The air pump of a school kit should run only while a pupil keeps a finger on a switch. Please design the switch's moving part, which is fixed to a wooden board.

Datum is its fixing point on the board's surface. There a 3 mm wood screw clamps it under a cable lug, 6 mm across. The contact is the head of a second screw, 6 mm wide, 26 mm away, and its top is 1.7 mm above the board. At rest there must be a clear gap of about 2 mm, and a light press of around 1 N should close it. Released, it must open by itself, for thousands of presses.

The circuit carries 0.4 A at 4.5 V. 3,000 a year are needed.

It has to be spring and conductor in one, which phosphor bronze does without plating. The strip is 0.3 mm thick and 6 mm wide, laser-cut and then bent; a die would not pay for this small piece.

The foot lies flat on the board, with a 3.4 mm hole for the screw. A 45° ramp lifts the 18 mm blade so that its underside is 3.9 mm above the board, 2.2 mm over the contact. The blade ends 27.8 mm from the fixing screw, just past the middle of the contact's head.

About 21 mm of strip bend. The force to close is 3 × 110,000 × 0.0135 × 2.2 / 21³ = 1 N, and the stress at the root is about 240 MPa, which hard bronze strip takes repeatedly. The bends have a 1 mm inside radius, over three times the thickness. The corners are rounded to 0.6 mm for the finger.

CAD program (build123d, mm):

```python
"""Switch strip."""

from math import cos, radians, sin
from build123d import *

LINK_CORNER = 0.6
SWITCH_W = 6
SWITCH_T = 0.3
SWITCH_R = 1
SWITCH_HEEL = 4
SWITCH_FOOT = 5
SWITCH_RISE = 45
SWITCH_RAMP = 4.5
SWITCH_BLADE = 18
TERMINAL_HOLE = 3.4


def polar(r, angle):
    return r * cos(radians(angle)), r * sin(radians(angle))


def strip_section(steps, t, start=(0, 0)):
    """The section of a bent strip. Its underside starts along x; steps are (straight, angle, inside radius), and a positive angle bends up."""
    with BuildSketch() as section:
        with BuildLine():
            ends = []
            for side in (0, t):
                tip, heading = Vector(start[0], start[1] + side), 0
                root = tip
                for straight, angle, radius in steps:
                    tip = Line(tip, tip + Vector(polar(straight, heading))) @ 1
                    if angle:
                        tip = JernArc(tip, polar(1, heading), radius + (t - side if angle > 0 else side), angle) @ 1
                        heading += angle
                ends.append((root, tip))
            for a, b in zip(*ends):
                Line(a, b)
        make_face()
    return section.sketch


SWITCH_STEPS = [(SWITCH_HEEL + SWITCH_FOOT, SWITCH_RISE, SWITCH_R), (SWITCH_RAMP, -SWITCH_RISE, SWITCH_R), (SWITCH_BLADE, 0, 0)]

with BuildPart() as strip:
    with BuildSketch(Plane.XZ):
        add(strip_section(SWITCH_STEPS, SWITCH_T, (-SWITCH_HEEL, 0)))
    extrude(amount=SWITCH_W / 2, both=True)
    upright = strip.edges().filter_by(Axis.Z).group_by(Axis.X)
    fillet(upright[0] + upright[-1], LINK_CORNER)
    Hole(TERMINAL_HOLE / 2)

result = strip.part
```
